Design the front head of the hydraulic cylinder that closes a die casting machine. It sits on the back of the rear platen. Sizes are from that face, along the cylinder's axis.
- The platen has a 140 mm bore, open right through.
- The cylinder is 120 mm in bore and 150 mm outside, and works at 140 bar. Its piston stops against this head.
- Four M20 stays on a 175 mm circle hold the barrel and rear cap to the head, and pull with 158 kN in all.
- A 63 mm chromed rod passes through and must be guided, sealed and wiped on the platen side.
- A large ring gear turns slowly around the head, close to the platen. Its bronze bush is 250 mm in bore and 51.8 mm long.
- The rod side is fed by a G3/4 hose elbow.
- 60 a year.

Gear and cylinder share one axis, so one turned piece can serve both. I make it from a C45 slug and cut the rod's bore and the platen pilot in one chucking, which keeps the rod square to the machine.

The pilot enters the platen by 30 mm. Next comes a 249.75 mm seat for the gear's bush, 52 mm long, which leaves 0.2 mm of end play under a 280 mm flange. A 15 mm spigot with an O-ring enters the barrel.

Eight M16 screws on a 210 mm circle hold the head. The stays' 158 kN puts 126 MPa in them. Their heads are sunk 50 mm, so that a 100 mm screw reaches 30 mm into the platen.

The bore is 63.5 mm, and two wear rings carry the rod so that steel never touches chrome. Behind them it opens to 83 mm, where the side port feeds oil round the rod. The stays' threads in the flange are 40 mm deep.

The model, in FreeCAD:

```python
"""Closing head. The cylinder's front head; the ring gear turns on it."""

import math
import FreeCAD as App
import Part
from FreeCAD import Vector


def polar(r, angle):
    return r * math.cos(math.radians(angle)), r * math.sin(math.radians(angle))


def circle(d, count, start=0):
    return [polar(d / 2, start + 360 * k / count) for k in range(count)]


CENTRE = ((0, 0),)
PLAY = 0.08  # running fits, off the shaft
CLEAR = {4: 4.5, 5: 5.5, 6: 6.6, 8: 9, 10: 11, 12: 13.5, 16: 17.5, 20: 22, 24: 26}  # ISO 273
COUNTERBORE = {4: 8, 5: 10, 6: 11, 8: 15, 10: 18, 12: 20, 16: 26, 20: 33}
G34 = (26.44, 1.814)
SEAL_RISE, SEAL_W, SEAL_AT = 15.5, 6.3, 15  # ISO 7425 housings: step in diameter, width; distance from the rod's mouth
WIPER_RISE, WIPER_W, WIPER_AT, WIPER_MOUTH = 8, 5, 2, 5.5  # ISO 6195-A: the groove; the lip stands in a mouth that is so much over the rod
WEAR_W = 9.7
WEAR_T = 2.5
WEAR_GAP = 0.5
CORD_DEPTH = 2.8
CORD_W = 4.8
GALLERY_D = 18
CLOSE_BORE = 120
CLOSE_ROD = 63
CLOSE_HEAD = 120
SPIGOT = 15
CLOSE_HEAD_D = 280
CLOSE_PILOT_D = 140
CLOSE_PILOT = 30
ROD_CHAMBER = 83
CLOSE_WEAR_RINGS = (35, 85)
CLOSE_SCREWS, CLOSE_SEAT, CLOSE_STAYS, CLOSE_PORT = circle(210, 8, 22.5), 70, circle(175, 4, 45), 90
GEAR_W = 50
RING_SEAT = 250
RING_PLAY = 0.25


def holes(axis, d, a, b, places=CENTRE):
    """Cylinders to cut, from a to b along X or Z. Places are in the other two axes, in the order x, y, z."""
    low, length = min(a, b), abs(b - a)
    if axis == "X":
        return [Part.makeCylinder(d / 2, length, Vector(low, u, v), Vector(1, 0, 0)) for u, v in places]
    return [Part.makeCylinder(d / 2, length, Vector(u, v, low)) for u, v in places]


def sunk_holes(axis, screw, face, seat, end, places):
    """Counterbored holes for cap screws whose heads bear at seat."""
    return holes(axis, COUNTERBORE[screw], face, seat, places) + holes(axis, CLEAR[screw], seat, end, places)


def turned(corners):
    """A profile of corners (r, z), revolved about z."""
    points = [Vector(r, 0, z) for r, z in corners]
    profile = Part.Face(Part.makePolygon(points + points[:1]))
    return profile.revolve(Vector(0, 0, 0), Vector(0, 0, 1), 360)


def shaft(start, *steps, bore, edge=1):
    """Steps (diameter, up to z) from start, with both ends chamfered."""
    corners, z, r = [], start, bore / 2
    for d, end in steps:
        corners += [(d / 2, z), (d / 2, end)]
        z = end
    r0, r1 = corners[0][0], corners[-1][0]
    return turned([(r0 - edge, start), (r0, start + edge), *corners[1:-1], (r1, z - edge), (r1 - edge, z), (r, z), (r, start)])


def port_depth(thread):
    return round(thread[0] / 2 + 3 * thread[1] + 4)


def oil_port(axis, thread, face, d, end, *places):
    """A fitting's thread in a face, and a drilling of d from there to end."""
    bottom = face + math.copysign(port_depth(thread), end - face)
    return holes(axis, thread[0], face, bottom, places) + holes(axis, d, face, end, places)


def wiper_housing(axis, d, mouth, way):
    return (holes(axis, d + WIPER_MOUTH, mouth, mouth + way * WIPER_AT)
            + holes(axis, d + WIPER_RISE, mouth + way * WIPER_AT, mouth + way * (WIPER_AT + WIPER_W)))


def rod_grooves(axis, d, mouth, way, rings=()):
    """Housings of the wiper, the seal and any wear rings in a rod's bore, which runs that way from its mouth."""
    tools = holes(axis, d + SEAL_RISE, mouth + way * SEAL_AT, mouth + way * (SEAL_AT + SEAL_W))
    tools += wiper_housing(axis, d, mouth, way)
    for ring in rings:
        tools += holes(axis, d + 2 * WEAR_T, mouth + way * ring, mouth + way * (ring + WEAR_W))
    return tools


def groove(axis, inner, outer, a, b):
    return [holes(axis, outer, a, b)[0].cut(holes(axis, inner, a, b)[0])]


def spigot_groove(axis, d, middle):
    return groove(axis, d - 2 * CORD_DEPTH, d, middle - CORD_W / 2, middle + CORD_W / 2)


def side_port(face, z):
    """A G3/4 port with its seat at x = face, drilled through to the axis."""
    return holes("X", 42, face, face + 10, [(0, z)]) + oil_port("X", G34, face, GALLERY_D, 0, (0, z))


head = shaft(-CLOSE_PILOT, (CLOSE_PILOT_D - PLAY, 0), (RING_SEAT - RING_PLAY, GEAR_W + 2), (CLOSE_HEAD_D, CLOSE_HEAD), (CLOSE_BORE - PLAY, CLOSE_HEAD + SPIGOT),
             bore=CLOSE_ROD + WEAR_GAP)
tools = holes("Z", ROD_CHAMBER, CLOSE_PORT - 15, CLOSE_HEAD + SPIGOT)
tools += sunk_holes("Z", 16, CLOSE_HEAD, CLOSE_SEAT, 0, CLOSE_SCREWS)
tools += holes("Z", 20, CLOSE_HEAD - 40, CLOSE_HEAD, CLOSE_STAYS)
tools += side_port(CLOSE_HEAD_D / 2 - 3, CLOSE_PORT)
tools += rod_grooves("Z", CLOSE_ROD, -CLOSE_PILOT, 1, rings=CLOSE_WEAR_RINGS)
tools += spigot_groove("Z", CLOSE_BORE, CLOSE_HEAD + SPIGOT / 2)
for tool in tools:
    head = head.cut(tool)

result = head.removeSplitter()
Part.show(result)
```
